The free edge of a thin tantalum tube in a vacuum capacitor would start sparks at 32 kV peak and needs a smooth rounded finish. The tube is 25 mm outside with a 0.2 mm wall and ends 23.9 mm from the disc it stands on, our datum; opposing electrodes are a surrounding can of 28.1 mm inside diameter, whose floor lies at 26.1 mm, and an inner tube 21.3 mm across. Keep at least 1.2 mm to each of them, and expect heating to 1,400 °C in vacuum. We need 5,000 a year.

Polishing alone can give a 0.2 mm wall a radius of only 0.1 mm. A ring of round wire fused along the edge gives a much larger one, and the clearance decides how large.

With 0.8 mm wire the radius is 0.4 mm. Centred on the wall, at 24.8 mm mean diameter, the ring stands 0.3 mm proud on both faces. That leaves 1.25 mm to the can's wall, 1.35 mm to the inner tube and 1.4 mm to the can's floor. Wire of 1 mm would leave only 1.15 mm to the can.

The ring is tantalum, like the tube, so the two fuse without a foreign metal and stand the heating. It is bent round a mandrel. Ring and tube are polished together after welding, because any step or spatter at the joint would undo the purpose.

CAD program (build123d, mm):

```python
"""Rim ring 1. A round bead on a tube's free edge, which keeps the field there from starting sparks.

The origin is the ring's centre, 24.3 mm from the disc that the tube stands on.
"""

from build123d import *

TUBE_DS = 25, 21.3, 17.46, 14, 10.5, 7  # stock sizes (the third is 11/16 in)
WALL_T = 0.2
RING_WIRE = 0.8
number = 1

with BuildPart() as ring:
    Torus((TUBE_DS[number - 1] - WALL_T) / 2, RING_WIRE / 2)

result = ring.part
```
